- Shuts a ball bearing into its seat, so that the bearing can take a lead screw's upward thrust.
- Datum: screw axis, on top of the chassis deck; y backward (mm).
- Bearing: 9 across, its top level with the deck. Only the outer ring may be touched; the inner ring and the spacer above it are 5.6 across and turn.
- Gear cover: four posts, 4.3 across, press down at (±9.2, 10.2) and (±7.7, −11.1). Pegs of 2 mm and screws of 2.2 mm run between posts and deck at these points.
- Light gate in front: 4 wide, reaches back to y = −6.4, starting 0.25 above the deck. Its board is 9.6 wide and stands at y = −11 to −12.
- Encoder disc: turns 2.3 above the deck.
- Load: 130 N upward when the motor stalls (estimate: 12 N mm at the motor, geared 6:1 to an M4 × 1 screw, friction 0.2).
- Inside a handle, 4 to 40 °C. 3,000 a year.

When the drive pushes down, the screw pushes its bearing up out of the seat. A flat plate clamped under the cover's posts stops it and needs no screws of its own.

It is laser-cut from 1.2 mm stainless sheet, which saves a press tool at 3,000 a year. If the four posts share the 130 N, half the plate bends with 65 N × 8 mm. Across the middle, 14 mm of metal is left beside the bore: 520 / 3.4 mm³ = 153 MPa, three quarters of the steel's yield of about 205 MPa. The plate stays 1.1 mm below the encoder disc.

The 7.6 mm bore overlaps the outer ring by 0.7 mm all round and clears the turning spacer by 1 mm.

In front the plate is cut back to y = −6.1, 0.3 mm clear of the light gate. The four 2.5 mm holes pass pegs and screws alike, and the outline is symmetrical, so the plate fits either face up.

The model, in CadQuery:

```python
"""Bearing retainer. Lies on the lower bearing's outer ring, clamped between the deck and the cover's posts."""

import math

import cadquery as cq

CLEAR_D = 2.5
BOSS_D = 4.6
NUT_D = 12.6
RETAINER_T, RETAINER_BORE, RETAINER_FRONT = 1.2, 7.6, -6.1  # shuts the lower bearing in, which takes the thrust both ways
POST_SCREWS = [(-9.2, 10.2), (7.7, -11.1)]
POST_PEGS = [(-x, y) for x, y in POST_SCREWS]
SENSOR_SIZE = (9.6, 27.6)


def deck_outline(thickness, front=-NUT_D / 2 - 1.9):
    """Chassis deck, retainer and gear cover in plan: round the four posts, cut away in front for the sensor board."""
    height = front + 14.2
    bottom = (SENSOR_SIZE[0] + 1.2) / 2
    top = bottom - height / math.tan(math.radians(88))
    notch = (
        cq.Workplane("XY")
        .polyline([(-bottom, front - height), (bottom, front - height), (top, front), (-top, front)])
        .close()
        .extrude(thickness)
    )
    return (
        cq.Workplane("XY")
        .polyline([POST_SCREWS[0], POST_PEGS[1], POST_SCREWS[1], POST_PEGS[0]])
        .close()
        .offset2D(BOSS_D / 2 + 0.1)
        .extrude(thickness)
        .cut(notch)
    )


retainer = (
    deck_outline(RETAINER_T, RETAINER_FRONT)
    .faces(">Z")
    .workplane(origin=(0, 0, 0))
    .hole(RETAINER_BORE)
    .pushPoints(POST_SCREWS + POST_PEGS)
    .hole(CLEAR_D)
)

result = retainer
```
